At the foot of each spray nozzle on our drone, a small motor spins the atomising disc. We need the housing that joins this motor to the nozzle's stalk.

Heights are from the motor's lower face. The motor is 35.9 mm across and 38 long, with M3 threads in two opposite sides at height 5. A plastic shroud with a 40.1 mm bore slips on from below, up to height 10, and shares those screws. A valve on top of the motor reaches height 49 and stays within 11.5 mm of the axis. It stands 2.5 mm off the axis, and the cable enters the motor's top on the other side, 11 mm off the axis. The stalk is a tube, 22 mm outside with a 1.5 mm wall, that starts at height 66 and is bonded on. An 8 mm hose and a 4.5 mm cable come down through it.

Knocks bend the nozzle with up to 1 N m. It is always wet with crop chemicals. 1,600 a year.

Motor and stalk share one axis, so a single turned piece of 6061-T6 can join them, with valve, hose and cable inside it. It is anodised against the chemicals.

The motor's room is bored from below to 36 mm, which leaves a 2 mm wall under the 40 mm outside that the shroud slips over. Above the motor the bore narrows in a cone, from 36 mm at height 39 to 14 mm at 56. That clears the valve and guides hose and cable, 12.5 mm side by side, into the 14 mm neck.

At the top an 18.8 mm spigot, 12 mm long, goes into the stalk's 19 mm bore and leaves 0.1 mm all round for adhesive. A 22 mm shoulder below it meets the tube flush. The waist under the shoulder, 18 mm outside and 14 inside, is the weakest section, yet 1 N m gives it only 3 MPa.

Two 3.4 mm holes at height 5 let the shroud's screws through into the motor.

The part in build123d (millimetres):

```python
"""Atomiser barrel, upright about the z axis. The motor's lower face, from which the heights are counted, lies at z = -212."""

from collections import namedtuple
from functools import cache
from math import radians, sin, tan
from build123d import *

Y = Vector(0, 1, 0)
Z = Vector(0, 0, 1)
SIDES = (1, -1)
G_EIGHTH, G_QUARTER = 9.73, 13.16  # pipe threads G1/8 and G1/4
PITCH = {3: 0.5, 4: 0.7, 5: 0.8, 6: 1, 8: 1.25, 10: 1.5, 12: 1.5, G_EIGHTH: 0.907, G_QUARTER: 1.337}  # M12 is the fine one
CLEAR = {3: 3.4, 4: 4.5, 5: 5.5, 6: 6.6, 8: 8.4}
Bore = namedtuple("Bore", "at along d depth kind", defaults=["through"])  # kind: through, blind, tapped, blind tapped, reamed, blind reamed
CLAMP_FOOT = -43
NOZZLE_PLATE = (74, 40, 3)
GLUE_GAP = 0.1
COUPLING_Z = (-66, CLAMP_FOOT - NOZZLE_PLATE[2])
COLLAR_T = 5
COLLAR_Z = COUPLING_Z[0] - NOZZLE_PLATE[2]
DECK_Z = -212  # the motor's lower face
STALK_D, STALK_WALL, STALK_Z, STALK_SPIGOT, STALK_WAY = 22, 1.5, (DECK_Z + 66, COLLAR_Z - COLLAR_T), 12, 14  # bonded spigots at both ends
_spigot = STALK_D / 2 - STALK_WALL - GLUE_GAP
CAN_D, CAN_BORE, CAN_WAIST, CAN_SCREW_Z, CAN_NECK = 40, 36, 18, DECK_Z + 5, DECK_Z + 56
CAN_PROFILE = [(r, DECK_Z + z) for r, z in [(CAN_BORE / 2 + 0.5, 0), (CAN_D / 2 - 0.5, 0), (CAN_D / 2, 0.5), (CAN_D / 2, 35), (CAN_D / 2 + 2, 35), (CAN_D / 2 + 2, 39), (CAN_WAIST / 2, 58), (CAN_WAIST / 2, 63)]]
CAN_PROFILE += [(STALK_D / 2, STALK_Z[0] - 1), (STALK_D / 2, STALK_Z[0]), (_spigot, STALK_Z[0]), (_spigot, STALK_Z[0] + STALK_SPIGOT - 0.5), (_spigot - 0.5, STALK_Z[0] + STALK_SPIGOT), (STALK_WAY / 2 + 0.5, STALK_Z[0] + STALK_SPIGOT),
                (STALK_WAY / 2, STALK_Z[0] + STALK_SPIGOT - 1), (STALK_WAY / 2, CAN_NECK), (CAN_BORE / 2, CAN_NECK - 17), (CAN_BORE / 2, DECK_Z + 0.5)]


def neighbours(points):
    return zip(points[-1:] + points[:-1], points, points[1:] + points[:1])


def area(points):
    return sum(b[0] * c[1] - c[0] * b[1] for _, b, c in neighbours(points)) / 2


def rounding(a, b, c):
    """The start, middle and end of the arc at the corner b, or the corner itself if it has no radius."""
    p, r = Vector(*b[:2]), b[2] if len(b) > 2 else 0
    u, v = (Vector(*a[:2]) - p).normalized(), (Vector(*c[:2]) - p).normalized()
    half = radians(u.get_angle(v)) / 2
    return (p + u * (r / tan(half)), p + (u + v).normalized() * (r / sin(half) - r), p + v * (r / tan(half))) if r > 0 else (p,)


def outline(points):
    """A face through the corners (x, y) or (x, y, radius)."""
    corners = [rounding(*three) for three in neighbours(list(points if area(points) > 0 else points[::-1]))]
    edges = []
    for _, here, after in neighbours(corners):
        edges += [Edge.make_three_point_arc(*here)] if len(here) == 3 else []
        edges += [Edge.make_line(here[-1], after[0])] if (here[-1] - after[0]).length > 1e-6 else []
    return Face(Wire(edges))


def turned(profile, at=(0, 0, 0), mode=Mode.ADD):
    """Revolves (radius, height) corners about an upright axis."""
    return revolve(Pos(at) * (Plane.XZ * outline(profile)), Axis(at, Z), mode=mode)


def drill(bores):
    """Holes from their mouths; a blind thread has its pilot three pitches deeper."""
    tools = []
    for b in bores:
        at, lead = Vector(b.at), 0 if "blind" in b.kind else 1
        tools.append(Solid.make_cylinder(b.d / 2, b.depth + 1 + lead, Plane(at - b.along, z_dir=b.along)))
        if b.kind == "blind tapped":
            tools[-1] += Solid.make_cylinder((b.d - PITCH[b.d]) / 2, b.depth + 3 * PITCH[b.d], Plane(at, z_dir=b.along))
    add(tools, mode=Mode.SUBTRACT)


CAN_BORES = [Bore((0, side * CAN_D / 2, CAN_SCREW_Z), Y * -side, CLEAR[3], (CAN_D - CAN_BORE) / 2) for side in SIDES]


@cache
def make_atomiser_barrel():
    with BuildPart() as part:
        turned(CAN_PROFILE)
        drill(CAN_BORES)
    return part.part


result = make_atomiser_barrel()
```
